- Carries hip torque down the outside of the thigh and guides a sliding bar that sets the leg's length.
- Datum: hip axis; z = 0 at the drive's mounting face, outboard positive; distances run down the leg.
- Drive hub: 26 mm pilot, six countersunk M4 and two 5 mm dowels on a 40 mm circle.
- Stop pin: 8 mm, at 44.5 mm. A guard is held by two M3 from the side, ±60° from straight up.
- Strain gauge: 22 mm square, centred at 63 mm, outboard face.
- Sliding bar: 35 mm wide, inner face at z −3. Its clamp has two M6 at 229 and 259 mm, which pass through the web into the cuff's bracket on the inboard face.
- Electronics tray: M3 at 26.5 mm each side, at 110 and 170 mm, face at z 3.
- Cables cross the hip inboard of z −8.5.
- Peak: 60 N m about the hip, with 325 N from the cuff 88 mm inboard.
- 60 a year.

One piece serves as output arm and channel, so no bolted joint is needed between them. I mill it from 7075 flat bar and hard-anodise it, because the other bar slides in it.

The arm is 35 × 8 mm, which stays clear of the cables. The gauge zone is thinned by 2 mm. There, 60 N m in the plane of the bar gives 60,000 / 1,530 mm³ = 39 MPa. Twist governs: 325 N × 88 mm is 29 N m, about 80 MPa even if the whole width were 6 mm thick.

From 105 mm down, the bar becomes a channel with a 5 mm web and walls about 4 mm thick, and 0.1 mm of play for the slide. It ends at 285 mm, beyond both clamp screws. Two 24 mm wide windows lighten the web. Beside them the twist becomes a pair of 810 N forces on edges 35 mm apart, which bends these to about 810 × 26 / 97 = 220 MPa; 7075 takes that. Four ears, 11 mm thick, give the tray's M3 screws their thread.

The model, in build123d:

```python
"""Thigh bar. The hip's output arm, which runs on as the channel of the thigh."""

import math
from typing import NamedTuple
from build123d import *

PRESS = 0.02
LEAD_IN = 0.5
EAR_R = 4.5
LUG_CORNER = 8
BAR_W = 35
CORNER = 3.5
BAR_PLAY = 0.1
HUB_PILOT_D = 26
STOP_R = 44.5
STOP_PIN_D = 8
ARM_T = 8
ARM_HEAD_R = 31
ARM_PCD = 40
ARM_BLEND = 12
DOWEL_D = 5
GAUGE_Y, GAUGE_SIZE, GAUGE_T = -63, 22, 2  # thinned measuring zone
HUB_GUARD_ANGLES = (-60, 60)
HUB_GUARD_SCREW_Z = -4.75
CHANNEL_W = 43
SLIDE_Z = -3
CLAMP_SPAN = 30
THIGH_CLAMP, THIGH_BAR_L, THIGH_FLANGE_START, THIGH_CHANNEL_START, THIGH_FLANGE_Z = 244, 285, 85, 105, 3
WINDOW_W = 24
THIGH_WINDOWS = [(-160, -112), (-220, -168)]
TRAY_EAR_X = 26.5
THIGH_EARS = (-110, -170)
CLEAR = {3: 3.4, 4: 4.5, 5: 5.5, 6: 6.6}
PITCH = {3: 0.5, 4: 0.7, 5: 0.8, 6: 1, 8: 1.25}
UP, DOWN = (0, 0, 1), (0, 0, -1)
LOW = (Align.CENTER, Align.CENTER, Align.MIN)


def sin(degrees):
    return math.sin(math.radians(degrees))


def cos(degrees):
    return math.cos(math.radians(degrees))


def polar(r, angle):
    return r * sin(angle), r * cos(angle)


def circle_of(pcd, count, first=0):
    return [polar(pcd / 2, first + 360 * k / count) for k in range(count)]


def at_height(points, z):
    return [(x, y, z) for x, y in points]


class Holes(NamedTuple):
    """Like holes. kind: plain, tap or ream; sink: the diameter of a countersink."""
    mouths: list
    along: tuple
    d: float
    depth: float
    kind: str = "plain"
    blind: bool = False
    sink: float = 0
    fine: float = 0

    @property
    def pitch(self):
        return self.fine or PITCH[self.d]

    @property
    def drilled(self):
        """Diameter and depth of the drill that comes first."""
        if self.kind == "tap":
            return self.d - self.pitch, self.depth + 2 * self.pitch * self.blind
        return (round(self.d - 0.2, 1) if self.kind == "ream" else self.d), self.depth


def drill(*patterns):
    for holes in patterns:
        with Locations(*[Plane(mouth, z_dir=holes.along) for mouth in holes.mouths]):
            Cylinder(holes.d / 2, holes.depth, align=LOW, mode=Mode.SUBTRACT)
            if holes.blind and holes.kind == "tap":
                Cylinder(holes.drilled[0] / 2, holes.drilled[1], align=LOW, mode=Mode.SUBTRACT)
            elif holes.blind:
                with Locations((0, 0, holes.depth)):
                    Cone(holes.drilled[0] / 2, 0, 0.3 * holes.drilled[0], align=LOW, mode=Mode.SUBTRACT)
            if holes.sink:
                Cone(holes.sink / 2, holes.d / 2, (holes.sink - holes.d) / 2, align=LOW, mode=Mode.SUBTRACT)


def layer(sketch, z0, z1, mode=Mode.ADD):
    extrude(Plane.XY.offset(z0) * sketch, z1 - z0, dir=UP, mode=mode)


def discs(points, d, z0, z1, mode=Mode.ADD):
    with Locations(*at_height(points, z0)):
        Cylinder(d / 2, z1 - z0, align=LOW, mode=mode)


def disc(d, z0, z1, mode=Mode.ADD):
    discs([(0, 0)], d, z0, z1, mode)


def seat(d, mouth, floor):
    """A bore on the axis with a lead-in at its mouth."""
    disc(d, min(mouth, floor), max(mouth, floor), Mode.SUBTRACT)
    with Locations(Plane((0, 0, mouth), z_dir=UP if floor > mouth else DOWN)):
        Cone(d / 2 + LEAD_IN, d / 2, LEAD_IN, align=LOW, mode=Mode.SUBTRACT)


def panel(x0, x1, y0, y1, r=0):
    with BuildSketch() as sketch:
        with Locations(((x0 + x1) / 2, (y0 + y1) / 2)):
            RectangleRounded(abs(x1 - x0), abs(y1 - y0), r) if r else Rectangle(abs(x1 - x0), abs(y1 - y0))
    return sketch.sketch


def strip(width, y0, y1, r=0, x=0):
    return panel(x - width / 2, x + width / 2, y0, y1, r)


def inside_corners(sketch):
    face = sketch.faces()[0]
    found = []
    for vertex in face.outer_wire().vertices():
        around = sum(face.is_inside((vertex.X + x, vertex.Y + y, 0)) for x, y in circle_of(0.2, 36, 1))
        if around > 19:
            found.append(vertex)
    return found


def blended(sketch, r):
    """Rounds the inside corners of an outline, as a mill leaves them."""
    return Sketch([Face(sketch.faces()[0].outer_wire().offset_2d(r).offset_2d(-r))])


ARM_POINTS = circle_of(ARM_PCD, 6, 30)
DOWEL_POINTS = circle_of(ARM_PCD, 2)
ARM_HOLES = [
    Holes(at_height(ARM_POINTS, -ARM_T), UP, CLEAR[4], ARM_T, sink=9),
    Holes(at_height(DOWEL_POINTS, 0), DOWN, DOWEL_D + PRESS, ARM_T, "ream"),  # slides onto the dowels, which are pressed into the hub
    Holes([(0, -STOP_R, 0)], DOWN, STOP_PIN_D - PRESS, ARM_T, "ream"),
    *[Holes([(*polar(ARM_HEAD_R, a), HUB_GUARD_SCREW_Z)], (*polar(-1, a), 0), 3, 5, "tap", True) for a in HUB_GUARD_ANGLES],
]
ARM_SEATS = [(HUB_PILOT_D, 0, -ARM_T)]


def arm_outline(length, width=BAR_W):
    with BuildSketch() as sketch:
        Circle(ARM_HEAD_R)
        add(strip(width, -length, 0, CORNER + 1.5))
        fillet(inside_corners(sketch), ARM_BLEND)
    return sketch.sketch


def gauge_outline(play=0):
    return strip(GAUGE_SIZE - play, GAUGE_Y - (GAUGE_SIZE - play) / 2, GAUGE_Y + (GAUGE_SIZE - play) / 2, CORNER)


def arm_features():
    """The hub's pilot, screws and dowels, the stop pin, the guard's screws, and the measuring zone."""
    seat(*ARM_SEATS[0])
    layer(gauge_outline(), -GAUGE_T, 0, Mode.SUBTRACT)
    drill(*ARM_HOLES)


def channel_outline(y0, y1, ears, x=0):
    with BuildSketch() as sketch:
        add(strip(CHANNEL_W, y0, y1, CORNER, x))
        with Locations(*[(x, y) for y in ears]):
            SlotCenterToCenter(2 * TRAY_EAR_X, 2 * EAR_R)
        fillet(inside_corners(sketch), CORNER)
    return sketch.sketch


def ear_points(ears, x=0):
    return [(x + s * TRAY_EAR_X, y) for y in ears for s in (-1, 1)]


def clamp_points(y, x=0):
    return [(x, y + s * CLAMP_SPAN / 2) for s in (-1, 1)]


THIGH_BAR_HOLES = [
    Holes(at_height(ear_points(THIGH_EARS), THIGH_FLANGE_Z), DOWN, 3, THIGH_FLANGE_Z + ARM_T, "tap"),
    Holes(at_height(clamp_points(-THIGH_CLAMP), SLIDE_Z), DOWN, CLEAR[6], ARM_T + SLIDE_Z),
]

channel = channel_outline(-THIGH_BAR_L, -THIGH_FLANGE_START, THIGH_EARS)
with BuildSketch() as outline:
    add(arm_outline(THIGH_CHANNEL_START))
    add(channel)
with BuildPart() as part:
    layer(blended(outline.sketch, CORNER - 0.2), -ARM_T, 0)
    layer(channel, 0, THIGH_FLANGE_Z)
    layer(strip(BAR_W + BAR_PLAY, -2 * THIGH_BAR_L, 0), 0, THIGH_FLANGE_Z, Mode.SUBTRACT)
    layer(strip(BAR_W + BAR_PLAY, -2 * THIGH_BAR_L, -THIGH_CHANNEL_START, CORNER), SLIDE_Z, 0, Mode.SUBTRACT)
    for window in THIGH_WINDOWS:
        layer(strip(WINDOW_W, *window, LUG_CORNER), -ARM_T, 0, Mode.SUBTRACT)
    arm_features()
    drill(*THIGH_BAR_HOLES)

result = part.part
```
